Please design the sheet from which a motor's stator teeth are stacked. Twelve stacks, each 58 long and wound on its own, close into a ring that is shrunk into a 78.0 bore with 0.1 of interference. All radii are from the motor's axis.

The ring's bore is 45, round a rotor of 43.8 with ten poles. Each tooth takes 68 turns of wire, 0.55 over the enamel, wound from outside. An insulating cap stands on each end of the stack with two 1.2 mm pegs, at radii 24.3 and 35.6 on the tooth's centre line. The ring must hold together while it is handled before the shrink fit.

The flux alternates at 292 Hz, and the motor's skin has only about 8 K in hand, so iron loss matters. We use 9.72 million sheets a year.

At 292 Hz thin sheet pays: eddy loss goes with thickness squared, so 0.35 mm has half the loss of 0.5 mm. The grade is M270-35A. Nearly ten million pieces a year call for a compound die. The strip carries a bonding varnish that fills out 162 sheets to 58 mm.

The sheet is one 30° segment. Its tooth is 7 wide, which leaves 3.1 to 5.6 mm on each side for the coil. The yoke is still 3.9 deep at the joint, and half a tooth's flux needs 3.5. The tip spreads to 10.4, so the slot mouth at the bore is 1.3 mm.

One side has a dovetail, 1.4 at the neck and 2.1 at the head, and the other its groove, with 0.01 of play all round. Stacks slide together along the axis and can't part outward. Two 1.3 holes take the caps' pegs.

The model, in OpenSCAD:

```openscad
// Stator lamination.

$fn = 96;

TEETH = 12;
STATOR_D = 78;
STATOR_BORE = 45;
SHRINK_FIT = 0.1;  // 0.04 of the fit is left at 100 C and 0.016 at 130 C, which still holds 80 N m
STATOR_SHEET_T = 0.35;
TOOTH_W = 7;
YOKE_X = 34;
TIP_X = 24.5;
TIP_W = 10.4;
TIP_EDGE_X = 23;
PUNCH_R = 0.5;
// locks the ring shut
DOVETAIL_AT = 37.1;
DOVETAIL_NECK = 1.4;
DOVETAIL_HEAD = 2.1;
DOVETAIL_H = 1.3;
DOVETAIL_R = 0.25;
DOVETAIL_PLAY = 0.01;
PEGS_X = [24.3, 35.6];
PEG_HOLE = 1.3;
HALF_PITCH = 180 / TEETH;
RING_FN = 720;
CORNER_STEPS = 16;
eps = 0.01;

function polar(radius, degrees) = radius * [cos(degrees), sin(degrees)];
function turned(point, degrees) = polar(norm(point), degrees + atan2(point.y, point.x));
function reversed(list) = [for (i = [len(list) - 1:-1:0]) list[i]];
function xy(p) = [p.x, p.y];
function unit(v) = v / norm(v);

// The arc that rounds the corner at p, between its two neighbours.
function corner(before, p, after, radius) =
    let (
        a = unit(before - p),
        b = unit(after - p),
        half = acos(a * b) / 2,
        centre = p + unit(a + b) * radius / sin(half),
        start = p + a * radius / tan(half) - centre,
        from = atan2(start.y, start.x),
        sweep = sign(cross(b, a)) * (180 - 2 * half)
    )
    [for (i = [0:CORNER_STEPS]) centre + polar(radius, from + sweep * i / CORNER_STEPS)];

// A face through points [x, y, radius], where radius 0 leaves the corner sharp.
module outline(points) {
    n = len(points);
    polygon([
        for (i = [0:n - 1])
            let (p = points[i])
            each p.z == 0
                ? [xy(p)]
                : corner(xy(points[(i + n - 1) % n]), xy(p), xy(points[(i + 1) % n]), p.z)
    ]);
}

// A segment's joint from the yoke outward: a dovetail on one side, its groove on the other.
function joint(angle, play) =
    let (
        neck = DOVETAIL_NECK / 2 - play,
        head = DOVETAIL_HEAD / 2 - play,
        high = DOVETAIL_H - play
    )
    [
        for (p = [[-neck, 0], [-head, high], [head, high], [neck, 0]])
            concat(turned([DOVETAIL_AT + p.x, p.y], angle), DOVETAIL_R),
        concat(polar(STATOR_D, angle), 0)
    ];

flank = [
    [TIP_EDGE_X - 3, TIP_W / 2, 0],
    [TIP_EDGE_X, TIP_W / 2, PUNCH_R],
    [TIP_X, TOOTH_W / 2, PUNCH_R],
    [YOKE_X, TOOTH_W / 2, PUNCH_R],
    [YOKE_X, YOKE_X * tan(HALF_PITCH), 0]
];

module sheet() {
    linear_extrude(STATOR_SHEET_T)
        difference() {
            intersection() {
                outline(concat(
                    [for (p = flank) [p.x, -p.y, p.z]],
                    joint(-HALF_PITCH, 0),
                    reversed(joint(HALF_PITCH, DOVETAIL_PLAY)),
                    reversed(flank)
                ));
                circle(d = STATOR_D + SHRINK_FIT, $fn = RING_FN);
            }
            circle(d = STATOR_BORE, $fn = RING_FN);
            for (x = PEGS_X)
                translate([x, 0])
                    circle(d = PEG_HOLE);
        }
}

sheet();
```
